We need the elbow that turns a pool cleaner's sweep water from straight down to horizontal. It is fixed to a swivelling ABS stem and turns with it.

Datum: the lower face of the swivel's fixed cap, z=0, on the stem's axis. The stem comes down to z=-13, about 23.4 mm outside with a 19 mm bore. The outlet takes an ABS nipple with a 25 mm spigot, 14 mm long, tapering 0.6 degrees a side, with a 20 mm bore. A sweep hose screws onto it with a nut 41.6 mm across its grip ribs.

Beside the swivel a jet nozzle turns about its own axis, 76 mm away. It reaches 25 mm out and down to z=-24.2. Nut and hose must pass under it in every position.

Pressure is 1 bar. The hose may pull with 100 N along the outlet. Chlorinated water; 20,000 a year; straight slides only in the mould.

The nozzle sets the depth. With a nut of 20.8 mm radius over its ribs passing under z = -24.2, the outlet's axis goes to z = -47, which leaves 2.0 mm.

Stem and nipple are ABS, so the elbow is ABS as well and both joints are solvent-cemented. The stem's socket is 12 mm deep and starts 1 mm below the fixed cap, so nothing rubs. The nipple's socket is 14.2 mm deep, and its mouth stands 30 mm from the stem's axis.

A 100 N pull bends the upright tube. Just under the stem's socket the lever is 31 mm, and the section of about 25 by 20 mm has 890 mm³: 3.5 MPa, which is little for ABS.

The bores stay above 19 mm all through. One core runs down the upright and ends in a half ball, which rounds the outside of the bend. The outlet's core butts against it. Both pull straight, and the mould parts along the two axes.

CAD program (OpenSCAD, mm):

```openscad
/* Sweep elbow. Here z = 0 lies on the stem's axis, 42 mm above the lower face of the fixed cap. */

$fn = 96;
eps = 0.01;

WALL = 2.5;
BORE_DRAFT = 0.6;
FIT = 0.2;
NIPPLE_D = 25;  // cemented in, so that its thread can be cut on the lathe
NIPPLE_BORE = 20;
NIPPLE_SEAT = 14;
BALL_D = 4;
RACE_DEPTH = 0.6;
CAP_FLOOR_Z = -25.5;
CAP_END_Z = -42;
BALL_Z = CAP_FLOOR_Z - RACE_DEPTH + BALL_D / 2;
RACE_Z = BALL_Z + BALL_D / 2 - RACE_DEPTH + 0.05;
STEM_D = 24;
STEM_BORE = 19;
STEM_END_Z = -55;
ELBOW_TOP_Z = CAP_END_Z - 1;
ELBOW_Z = -89;  // low enough for the sweep hose's nut to swing under the nozzle
ELBOW_LENGTH = 30;
CEMENT_GAP = 0.1;
THIN = 2.2;

function taper(length, angle) = abs(length) * tan(angle);

// A solid of revolution about X from [radius, place along the axis] points.
module turned_x(profile) {
    rotate([0, 90, 0])
        rotate_extrude()
            polygon(profile);
}

// The socket for a nipple and the bore behind it, along +x from the socket's mouth.
module nipple_socket(depth) {
    r = (NIPPLE_D + CEMENT_GAP) / 2;
    bore = NIPPLE_BORE / 2;
    turned_x([
        [0, -eps],
        [r + 0.5, -eps],
        [r + 0.5, 0],
        [r, 0.5],
        [r - taper(NIPPLE_SEAT, BORE_DRAFT), NIPPLE_SEAT + FIT],
        [bore - 0.3, NIPPLE_SEAT + FIT],
        [bore - 0.3 - taper(depth - NIPPLE_SEAT, BORE_DRAFT), depth],
        [0, depth]
    ]);
}

// The outside of that socket and its tube.
module nipple_tube(length) {
    socket = NIPPLE_D / 2 + WALL;
    tube = NIPPLE_BORE / 2 + THIN;
    turned_x([
        [0, 0],
        [socket, 0],
        [socket, NIPPLE_SEAT],
        [tube, NIPPLE_SEAT + 3.5],
        [tube - 0.3, length],
        [0, length]
    ]);
}

OUTLET_SOCKET = [-ELBOW_LENGTH, 0, ELBOW_Z];

// A solid about Z: the profile runs down from the axis to the height z, and a half ball closes it there.
module round_bottomed(profile, z) {
    r = profile[len(profile) - 1][0];
    steps = $fn / 4;
    rotate_extrude()
        polygon(concat(
            profile,
            [for (i = [1 : steps - 1]) [r * cos(90 * i / steps), z - r * sin(90 * i / steps)]],
            [[0, z - r]]
        ));
}

// The socket for the stem with the bore down to the bend, and the outlet's bore.
module elbow_cores() {
    bore = STEM_BORE / 2;
    neck = (STEM_D + CEMENT_GAP) / 2;
    round_bottomed([
        [0, ELBOW_TOP_Z + eps],
        [neck + 0.4, ELBOW_TOP_Z + eps],
        [neck + 0.4, ELBOW_TOP_Z],
        [neck - taper(RACE_Z - ELBOW_TOP_Z, BORE_DRAFT), ELBOW_TOP_Z - 0.5],
        [neck - taper(RACE_Z - STEM_END_Z, BORE_DRAFT), STEM_END_Z],
        [bore + 0.6, STEM_END_Z],
        [bore + 0.2, ELBOW_Z],
        // the half ball starts at this radius
    ], ELBOW_Z);
    translate(OUTLET_SOCKET)
        nipple_socket(ELBOW_LENGTH - 1);
}

module elbow() {
    r = STEM_BORE / 2 + WALL + 0.3;
    socket = STEM_D / 2 + WALL;
    difference() {
        union() {
            round_bottomed([
                [0, ELBOW_TOP_Z],
                [socket, ELBOW_TOP_Z],
                [socket, STEM_END_Z],
                [r + 0.2, STEM_END_Z - 3],
                [r, ELBOW_Z]
            ], ELBOW_Z);
            translate(OUTLET_SOCKET)
                nipple_tube(ELBOW_LENGTH);
        }
        elbow_cores();
    }
}

elbow();
```
